The drive unit of a tugger swivels under the vehicle, with a motor and a chain at each end. Each end needs a guard that also carries the chain's covers. One design must serve both ends; the front one also holds a guide sensor.

Distances are from the swivel axis, heights from the floor.
- Two 8 mm side plates end at 146 mm, their middles 90 mm to each side, tops at 128 mm, corners rounded to 4 mm. Each end has M5 threads at heights 65 and 95 mm.
- The motor reaches 143 mm out and 125 mm up.
- Half chain cases, 95 to 127 mm to each side, hang from the guard with their tops at 129 mm.
- A coil spring, 88 mm across, surrounds the axis.
- The sensor's mount, 0.25 kg, needs two M4 screws 25 mm to each side at height 43 mm. Its lead passes 73 mm to one side at height 40 mm, in a grommet for a 10 mm hole in 2 mm sheet.
- Nothing may pass a 200 mm radius.
- 600 a year.

One bend does the job: an upright face over the end of the unit and a flat top over the motor. I cut it from 2 mm DC01, fold it, weld the chain cases under the top and powder coat them together.

The width is 254 mm, which just covers the cases at 127 mm each side. The outer corners then swing at 195 mm, inside the 200 mm limit. The top's underside is at 129 mm, level with the cases and 4 mm above the motor. It runs in to 56 mm from the axis, 12 mm clear of the spring.

Four 5.5 mm holes meet the side plates' ends, so four screws free guard and cases together when a chain needs attention. Both guards have the sensor's two holes and the 10 mm hole for its lead. The rear one doesn't use them, but the shop keeps one part.

The model, in CadQuery:

```python
"""Chain guard."""

import cadquery as cq

PLATE = 8
THIN = 2
CLEARANCE = {3: 3.4, 4: 4.5, 5: 5.5, 6: 6.6, 8: 9}
CARRIER_Y = 86
CARRIER_X = 146
CARRIER_Z = (32, 128)
GUARD_W = 254
GUARD_REACH = 56
GUARD_TOP = 129
GUARD_SCREW_Z = (65, 95)
GUIDE_Z = 43
GUIDE_LEAD = (73, 40)
BAR_SCREW_Y = 25
LEAD_HOLE = 10

GUARD_SCREWS = [(s * (CARRIER_Y + PLATE / 2), z) for s in (-1, 1) for z in GUARD_SCREW_Z]

top, inside = GUARD_TOP, cq.Workplane("YZ", origin=(-CARRIER_X, 0, 0))

guard = (
    cq.Workplane("XZ")
    .polyline([
        (-CARRIER_X, CARRIER_Z[0]),
        (-CARRIER_X, top),
        (-GUARD_REACH, top),
        (-GUARD_REACH, top + THIN),
        (-CARRIER_X - THIN, top + THIN),
        (-CARRIER_X - THIN, CARRIER_Z[0]),
    ])
    .close()
    .extrude(GUARD_W / 2, both=True)
    .edges("<X and >Z").fillet(2 * THIN)
    .edges(cq.selectors.NearestToPointSelector((-CARRIER_X, 0, top))).fillet(THIN)
)

guard = (
    guard
    .cut(inside.pushPoints(GUARD_SCREWS).circle(CLEARANCE[5] / 2).extrude(-2 * THIN))
    .cut(inside.pushPoints([(s * BAR_SCREW_Y, GUIDE_Z) for s in (-1, 1)]).circle(CLEARANCE[4] / 2).extrude(-2 * THIN))
    .cut(inside.pushPoints([GUIDE_LEAD]).circle(LEAD_HOLE / 2).extrude(-2 * THIN))
)

result = guard
```
